Above a rocking ring in a toy's leg drive, something has to turn with the shaft and hold the ring down. Heights are from the ring's centre. The ring is 3 mm thick, 14 mm across and tilted by 12.2°, with its +y side low. The part below it reaches through the ring with two 1.64 mm pegs at x = ±3.1, y = 1.2, which stand 2.3 mm above the slanted face. The shaft is a 3.0 mm steel hexagon, and parts slip on by hand. From 4.3 mm upward two lifters leave a round passage of only 8.9 mm. At 20.5 mm a fixed collar, 10 mm across, can take upward thrust; a 6 mm retaining ring on the shaft hangs 0.6 mm below it. A leg jammed at mid-stroke pushes up with 58 N on one side of the ring, at x = 8.5 or -8.5 mm. Make 200,000 a year.

The thrust has to go from a 14 mm ring to a collar 20 mm higher, through an 8.9 mm passage. That gives a flange with a sleeve on it. The flange is slanted like the ring, leaves it 0.06 mm, and ends at 3.9 mm, under the lowest lifter. The sleeve is 8.3 mm thick at its foot and ends 0.2 mm under the collar, so it turns freely and touches only when pushed up.

Its end is recessed to 6.5 mm round the retaining ring. This is the sleeve's weakest section: the sleeve has tapered to 7.96 mm there, which leaves 16.6 mm², and 58 N makes 3.5 MPa.

The flange is worked harder. The leg pushes outside its rim, so the ring tips on its far edge and bears on the rim with 58 × 15.5 / 14 = 64 N. That is 2.85 mm outside the sleeve, and makes 183 N mm. Beside the sleeve the flange is 11.3 mm wide and on average 2.3 mm thick, which gives about 18 MPa. Moist PA6 yields at about 40 MPa, so it holds.

Only the lower part of the bore is a hexagon; above it a plain bore clears the shaft. The pegs press into 1.6 mm holes and fix the timing. PA6, injection moulded, parts at the back of the flange, so sleeve and slanted face lie in opposite halves.

The chamfer at the top of the hexagon opens to 3.6 mm only. That takes in the hexagon's corners, which lie on 3.56 mm, and stays within the plain bore, which has narrowed to 3.65 mm there. A chamfer of 3.9 mm would leave an undercut of 0.12 mm all round, and the upper core pin wouldn't come free.

CAD program (FreeCAD, mm):

```python
"""Wobble hub. Holds the rocking ring down on the part below it. Its sleeve ends under the fixed collar. The ring's centre lies at z = 34.1."""

import FreeCAD as App
import Part
from FreeCAD import Vector
from math import asin, cos, degrees, pi, radians, sin, tan

FINE_DRAFT = 0.6
LEAD_IN = 0.3
CLOSE = 0.12
CLIP_D = (6.0, 4.5)
CLIP_ROOM = (0.65, 0.55)
LINK_LONG = 29.0
TAIL = 13.0
FOOT_LIFT = 8.0
SHAFT_AF = 3.0
SHAFT_SLIP = 3.08
SHAFT_CLEAR = 3.8
SLEEVE_D = 8.3
COLLAR_FOOT = 54.6
WOBBLE_Z = 34.1
WOBBLE_R = 8.5
RING = 3.0
FLANGE_D = 14.0
FLANGE_BACK = 3.9
HUB_PEG = (3.1, 1.2, 1.6)
Z = Vector(0, 0, 1)
DOWN = Vector(0, 0, -1)


def slope(angle):
    return tan(radians(angle))


STROKE = FOOT_LIFT * TAIL / LINK_LONG
WOBBLE = degrees(asin(STROKE / 2 / WOBBLE_R))


def rod(at, way, d, length, draft=0.0):
    """A peg, boss or hole that starts with diameter d and narrows by its draft."""
    if draft:
        return Part.makeCone(d / 2, d / 2 - length * slope(draft), length, at, way)
    return Part.makeCylinder(d / 2, length, at, way)


def lead_in(at, way, d):
    """The chamfered mouth of a bore that runs from at along way."""
    return rod(at, way, d + 2 * LEAD_IN, 2 * LEAD_IN, 45)


def hexagon(af, z0, z1):
    r = af / 2 / cos(pi / 6)
    points = [Vector(r * cos(i * pi / 3), r * sin(i * pi / 3), z0) for i in range(6)]
    profile = Part.Face(Part.makePolygon(points + points[:1]))
    return profile.extrude(Vector(0, 0, z1 - z0))


def slip_bore(foot, top):
    return [
        hexagon(SHAFT_SLIP, foot, top),
        lead_in(Vector(0, 0, top), DOWN, SHAFT_AF),  # stays within the plain bore above, so that the core pin comes free
    ]


def wobble_face(side):
    """The slanted face above the wobble ring, or the one below it."""
    tilt = App.Rotation(Vector(1, 0, 0), -WOBBLE)
    offset = tilt.multVec(Vector(0, 0, side * (RING + CLOSE) / 2))
    return App.Placement(Vector(0, 0, WOBBLE_Z) + offset, tilt)


def hub_pegs():
    x, y, _ = HUB_PEG
    return [Vector(side * x, y, wobble_face(1).Base.z - y * slope(WOBBLE)) for side in (-1, 1)]


back, top = WOBBLE_Z + FLANGE_BACK, COLLAR_FOOT - 0.2

flange = rod(Vector(0, 0, back), DOWN, FLANGE_D, 5, FINE_DRAFT)
above_ring = Part.makeBox(40, 40, 20, Vector(-20, -20, 0)).transformed(wobble_face(1).toMatrix())
sleeve = rod(Vector(0, 0, back), Z, SLEEVE_D, top - back, FINE_DRAFT)
hub = flange.common(above_ring).fuse(sleeve).removeSplitter()

holes = [rod(at - Vector(0, 0, 0.5), Z, HUB_PEG[2], 3.2) for at in hub_pegs()]
holes.append(rod(Vector(0, 0, top), DOWN, CLIP_D[0] + 0.5, CLIP_ROOM[0] + 0.15))
holes.append(rod(Vector(0, 0, top), DOWN, SHAFT_CLEAR + 0.1, top - back - 4.5, FINE_DRAFT))
holes += slip_bore(WOBBLE_Z, back + 4.5)
for hole in holes:
    hub = hub.cut(hole)

result = hub.removeSplitter()
Part.show(result)
```
